- Job: the middle plate of a three-plate block that joins a turning antenna mount to a tripod.
- Datum: the axis of the upright M4 bolt that carries the mount.
- Plates above and below: 52 × 32 mm, corners R6, front edge 12 mm ahead of the datum. They are glued on over their whole faces.
- A steel washer, 16 mm across and 1 mm thick, sits on the bolt between this plate and the lower one. It must not keep the two apart.
- A tripod nut's barrel, 7.6 mm across, passes through 25.4 mm behind the datum and should be gripped.
- Load: the bolt tips with up to 1.65 N m when the antenna is pushed.
- Room: 3 mm of height between the outer plates.
- Used outdoors in dry weather. 400 a year.

The plate has to spread the bolt's tipping moment into the block and still let the glue faces close. It is 3 mm plywood, laser cut to its neighbours' outline.

The washer goes into a counterbore, 16.5 mm across and 1.2 mm deep, cut after the laser because a laser does not cut a pocket to an exact depth. The 0.2 mm of spare depth keeps the washer off the glue joint, and 1.8 mm of wood remains above it.

If one washer took the whole 1.65 N m, its rim would press with 1650 / 400 = 4.1 MPa. A 12 mm washer would more than double that, so the wide one is worth its pocket.

The bolt hole is 4.2 mm. The hole for the tripod nut is 7.5 mm, 0.1 mm under the barrel, so the nut is pressed in.

The part in build123d (millimetres):

```python
"""Block layer, drawn upside down: the counterbore, on top here, faces the lower plate.

The washer is shut in between the counterbore and that plate, so that the whole block bears on it.
"""

from build123d import *

T = 3
BLOCK_WASHER_D = 16
WASHER_T = 1
BLOCK_L, BLOCK_W, BLOCK_R, BLOCK_NOSE = 52, 32, 6, 12
BOLT_HOLE = 4.2
TEE_HOLE = 7.5
WASHER_SEAT_D, WASHER_SEAT = BLOCK_WASHER_D + 0.5, WASHER_T + 0.2
TEE_X = -25.4


def block_profile():
    with BuildSketch() as profile:
        with Locations((BLOCK_NOSE - BLOCK_L / 2, 0)):
            RectangleRounded(BLOCK_L, BLOCK_W, BLOCK_R)
        Circle(BOLT_HOLE / 2, mode=Mode.SUBTRACT)
        with Locations((TEE_X, 0)):
            Circle(TEE_HOLE / 2, mode=Mode.SUBTRACT)
    return profile.sketch


with BuildPart() as layer:
    extrude(block_profile(), amount=T)
    with Locations((0, 0, T)):
        CounterBoreHole(BOLT_HOLE / 2, WASHER_SEAT_D / 2, WASHER_SEAT)

result = layer.part
```
